Spray liquid has to get from a mount under a drone's rotor down to the nozzle, and this part carries both the liquid and the nozzle. The mount's shoulder and the nozzle's shoulder are 98 mm apart on one vertical axis. Each has a male M14 x 1 thread, at most 11 mm long overall. Close to the shoulder, between 1 and 3 mm from it, is a groove 12.65 mm across with an O-ring of 1 mm cord, which should be squeezed by a fifth. The line holds up to 3.9 bar of crop chemicals. The nozzle is unscrewed for cleaning, so the rings must survive being refitted. Two hang on each machine, 2,000 a year, and light weight helps.

A straight pipe with two equal ends is best sawn from stock tube. I take 16 x 1.5 mm in 6061 and cut it to 98 mm, so both shoulders meet its ends. Anodising protects it against the chemicals.

Each end is tapped M14 x 1 to a depth of 13 mm, which clears the 11 mm male thread. The first 3 mm are bored to 14.25 mm. Over the 12.65 mm groove that leaves 0.8 mm for the 1 mm cord, the fifth of squeeze asked for, on a smooth seat that the thread doesn't reach. A 20° lead-in, 0.9 mm long, eases the ring in so that refitting doesn't cut it.

The wall at the ring's seat is 0.875 mm. At 3.9 bar the hoop stress there is 0.39 × 7.1 / 0.875 = 3.2 MPa, so pressure doesn't decide the wall; the thread does.

The part in FreeCAD (millimetres):

```python
"""Drop rod."""

import math
import FreeCAD as App
import Part
from FreeCAD import Vector

ROD_D, ROD_WALL, ROD_L, ROD_THREAD = 16, 1.5, 98, 14
RING_SEAT = 14.25
RING_LEAD = 0.9
RING_END = 3


def slope(degrees):
    return math.tan(math.radians(degrees))


def turned(points):
    """Revolves a half section of (radius, height) about the Z axis."""
    corners = [Vector(r, 0, z) for r, z in points]
    section = Part.Face(Part.makePolygon(corners + corners[:1]))
    return section.revolve(Vector(0, 0, 0), Vector(0, 0, 1), 360)


ROD_MOUTH = [(RING_SEAT / 2 + RING_LEAD * slope(20), 0), (RING_SEAT / 2, RING_LEAD), (RING_SEAT / 2, RING_END)]

rod = Part.makeCylinder(ROD_D / 2, ROD_L)
rod = rod.cut(Part.makeCylinder(ROD_D / 2 - ROD_WALL, ROD_L))

mouth = turned([(0, 0), *ROD_MOUTH, (ROD_THREAD / 2, RING_END), (ROD_THREAD / 2, 13), (0, 13)])
rod = rod.cut(mouth)
rod = rod.cut(mouth.mirror(Vector(0, 0, ROD_L / 2), Vector(0, 0, 1)))

result = rod
Part.show(result)
```
